This piece hangs a lift's ball screw and its motor near the top of a welded column. Datum: column front x = 0, centre y = 0.

Column inside: side walls y = ±324.5, rear wall x = 552, rear corners chamfered. Rail seats lie in the plane x = 173, rails at y = ±240; cutter and runner blocks must pass in front of them.

Screw axis x = 215. Its bearing housing has an 80 mm barrel under a 150 mm flange, with M10 screws on a 126 mm circle at 60, 120, 240 and 300 degrees. The assembled screw enters from the front.

Motor axis (393.5, -170), body 176 mm, terminal box 80 mm wide reaching 133 mm toward +y. Its plate takes M10 at x -88 and +72, y ±88 from that axis. It slides 20 mm forward and 5 mm back.

Buffers: M8 at (143, ±120). Load 8 kN down, 12.8 kN peak. Forty a year.

The load hangs in the middle of the column, so I use a full shelf of 20 mm S235, laser cut and welded to the walls. It also leaves at least 18 mm of thread for the M10 screws.

Its front edge stands at x = 175, 2 mm behind the rail seats, so cutter and blocks pass. Only a tongue between the rails, 300 mm wide, reaches forward to x = 122 and carries the buffers.

A slot 81 mm wide runs from the tongue's front to the screw's axis. The screw slides in with its housing on, and the flange then rests on both sides of the slot. Its seat, 150.1 mm across and 2 mm deep, is milled after welding, because weld distortion would tilt the screw against the rails.

The motor hangs through a slot 184 mm wide and 25 mm longer than that, so it can slide to free or tighten the belt. A window beside it passes the terminal box.

The part in FreeCAD (millimetres):

```python
"""Bridge. Carries the ball screw and the lift motor."""

import math
import FreeCAD as App
import Part
from FreeCAD import Vector

COL_D = 560
COL_W = 665
COL_CHAMFER = 55
COL_WALL = 8
PLATE_CORNER = 25  # plates inside clear the shell's bends
RIB_X = 122
TONGUE_Y = 150
BRIDGE_T = 20
SEAT_T, SEAT_DEEP = 25, 2  # thickness of the lift's carriage plate; depth of the milled seats
SEAT_BACK = SEAT_DEEP - SEAT_T
LIFT_MOTOR = (176, 220, 75)
ROLL_SEAT = 97
CARRIAGE_BACK = ROLL_SEAT - SEAT_BACK
BLOCK_H = 55
RAIL_X = CARRIAGE_BACK - SEAT_DEEP + BLOCK_H
BUFFER_X = 143
BUFFER_Y = 120
SCREW_X = 215
HOUSING_D = 80
HOUSING_FLANGE = 150
HOUSING_PCD = 126
MOTOR_AT = (393.5, -170)
MOTOR_SLOTS = ((-88, 72), 88)
BELT_SLACK, BELT_TAKE_UP = 20, 5  # the motor slides in so far to take the belt off, and out so far to tension it


def polar(r, angle):
    return r * math.cos(math.radians(angle)), r * math.sin(math.radians(angle))


def holes(d, points):
    """Cutters for round holes through the plate."""
    return [Part.makeCylinder(d / 2, BRIDGE_T, Vector(x, y, 0)) for x, y in points]


def uprights(shape):
    """The edges that run through the plate's thickness."""
    return [e for e in shape.Edges if e.BoundBox.ZLength > BRIDGE_T / 2]


def window(x0, x1, y0, y1, r):
    """Cutter for a rectangle with round corners."""
    box = Part.makeBox(x1 - x0, y1 - y0, BRIDGE_T, Vector(x0, y0, 0))
    return box.makeFillet(r, uprights(box))


def long_hole(x0, x1, y, d):
    """Cutter for a slot along x, between the centres of its ends."""
    r = d / 2
    a, b = Vector(x0, y - r, 0), Vector(x1, y - r, 0)
    c, e = Vector(x1, y + r, 0), Vector(x0, y + r, 0)
    wire = Part.Wire([
        Part.LineSegment(a, b).toShape(),
        Part.Arc(b, Vector(x1 + r, y, 0), c).toShape(),
        Part.LineSegment(c, e).toShape(),
        Part.Arc(e, Vector(x0 - r, y, 0), a).toShape(),
    ])
    return Part.Face(wire).extrude(Vector(0, 0, BRIDGE_T))


def plan(front, inset):
    """The corners of the column's plan from x = front backward, so far inside its skin."""
    y, x, c = COL_W / 2 - inset, COL_D - inset, COL_CHAMFER - inset * (1 - math.tan(math.pi / 8))
    return [(front, -y), (x - c, -y), (x, c - y), (x, y - c), (x - c, y), (front, y)]


BUFFERS = [(BUFFER_X, s * BUFFER_Y) for s in (-1, 1)]
HOUSING_HOLES = [polar(HOUSING_PCD / 2, a) for a in (60, 120, 240, 300)]
MOTOR_BOLTS = [(x, s * MOTOR_SLOTS[1]) for x in MOTOR_SLOTS[0] for s in (-1, 1)]
MOTOR_HOLES = [(MOTOR_AT[0] + x, MOTOR_AT[1] + y) for x, y in MOTOR_BOLTS]
SEAT_PLAY = 0.1


def shelf(slot):
    """The shelf. It stands back behind the rails' seats, where cutter and runner blocks pass; the screw comes in by the slot."""
    front = RAIL_X + 2
    points = [(RIB_X, -TONGUE_Y), (front, -TONGUE_Y)]
    points += plan(front, COL_WALL)
    points += [(front, TONGUE_Y), (RIB_X, TONGUE_Y)]
    outline = Part.makePolygon([Vector(x, y, 0) for x, y in points + points[:1]])
    s = Part.Face(outline).extrude(Vector(0, 0, BRIDGE_T))
    s = s.makeFillet(PLATE_CORNER, [e for e in uprights(s) if e.CenterOfMass.x > front + 1])
    s = s.makeFillet(10, [e for e in uprights(s) if e.CenterOfMass.x < RIB_X + 1])
    s = s.cut(long_hole(SCREW_X - 200, SCREW_X, 0, slot))
    return s.cut(holes(8, BUFFERS))  # M8


x, y = MOTOR_AT
bridge = shelf(HOUSING_D + 1)
bridge = bridge.cut(long_hole(x - BELT_SLACK / 2 - BELT_SLACK / 2 + BELT_TAKE_UP / 2 - BELT_TAKE_UP / 2,
                              x + BELT_TAKE_UP, y, LIFT_MOTOR[0] + 8))
bridge = bridge.cut(window(x - 45 - BELT_SLACK, x + 45 + BELT_TAKE_UP, y, y + 150, 12))  # the motor's terminal box passes here
bridge = bridge.cut(holes(10, MOTOR_HOLES + [(SCREW_X + u, v) for u, v in HOUSING_HOLES]))  # M10
bridge = bridge.cut(Part.makeCylinder((HOUSING_FLANGE + SEAT_PLAY) / 2, SEAT_DEEP,
                                      Vector(SCREW_X, 0, BRIDGE_T), Vector(0, 0, -1)))

result = bridge
Part.show(result)
```
